Between the glazed body of a six-sided lantern and its eave there is a plain band, made in six equal sides. Please design one side; we need 12,000 a year.

Let zero be the top of the body, and measure outward from the axis, square to a side. The body's frames end at zero and occupy 105.4 to 110.4 mm. The eave's flat underside lies 24.7 mm higher and must be carried, with the roof frames standing on it at about 104 to 110 mm. The eave's drip edge is at 130 mm, and the band should stay at least 15 mm behind it.

A person leaning on the lantern's top loads each corner with up to 40 N, upward or downward. The joints between the sides must close tightly enough to keep rain out.

Two flat seats joined by an upright make a C, which I fold from 0.76 mm brass sheet. A blank and three plane faces need no press tool of their own shape.

The upright's outer face is 112.5 mm from the axis. That is as close to the frames as the bend allows: the lower seat is flat out to about 111 mm, just past the frames' 110.4 mm. The load then has only some 4 mm of flange to cross before it reaches the upright. These flanges are still the weak spot and belong in any load test.

Both flanges reach in to 103 mm, so they cover the frames' full depth above and below. The bends have 0.8 mm inside radius, about one thickness. The flanges' ends are mitred for the hexagon, with 0.04 mm between neighbours for solder. The upright's ends are cut square to the sheet, so neighbours come that close only at their inner edges. Outside, this leaves a V 0.8 mm wide, which must be filled with solder over its whole height to keep rain out.

The model, in CadQuery:

```python
"""Soffit. One side of the band under the eave: mitred, with the upright leg's ends square to the sheet.

Z counts from the lantern's foot: the brief's zero, the top of the body, is at SOFFIT_Z.
"""

from math import pi, tan
import cadquery as cq

SIDES = 6
TAN = tan(pi / SIDES)
FOLDED = 0.76
BEND_R, SEAM = 0.8, 0.05  # SEAM: the gap that solder fills
SOFFIT_Z = 302
EAVE_Z = 327.5
ROOF_Z = 421.5
NOSE_A = 130
FRIEZE_A = 112.5
INNER_A = 103
LAP_Z = EAVE_Z - FOLDED - SEAM  # the eave nests on the soffit's top flange, so the roof stands right over the body
SOFFIT = [(INNER_A, LAP_Z), (FRIEZE_A, LAP_Z), (FRIEZE_A, SOFFIT_Z), (INNER_A, SOFFIT_Z)]

upright = FRIEZE_A
inside = [
    (INNER_A, SOFFIT_Z + FOLDED),
    (upright - FOLDED, SOFFIT_Z + FOLDED),
    (upright - FOLDED, LAP_Z - FOLDED),
    (INNER_A, LAP_Z - FOLDED),
]
mitre = [(a * TAN - SEAM / 2, y) for a, y in ((NOSE_A / 2,) * 2, (upright - FOLDED,) * 2, (upright - FOLDED, upright), (upright + BEND_R,) * 2, (2 * NOSE_A,) * 2)]

fold = (
    cq.Workplane("YZ")
    .polyline(SOFFIT + inside)
    .close()
    .extrude(NOSE_A, both=True)
    .edges("|X")
    .edges(">>Y[-2]")
    .fillet(BEND_R)
    .edges("|X")
    .edges(">Y")
    .fillet(BEND_R + FOLDED)
)
ends = (
    cq.Workplane("XY")
    .polyline(mitre + [(-x, y) for x, y in mitre[::-1]])
    .close()
    .extrude(ROOF_Z)
)

result = fold.intersect(ends)
```
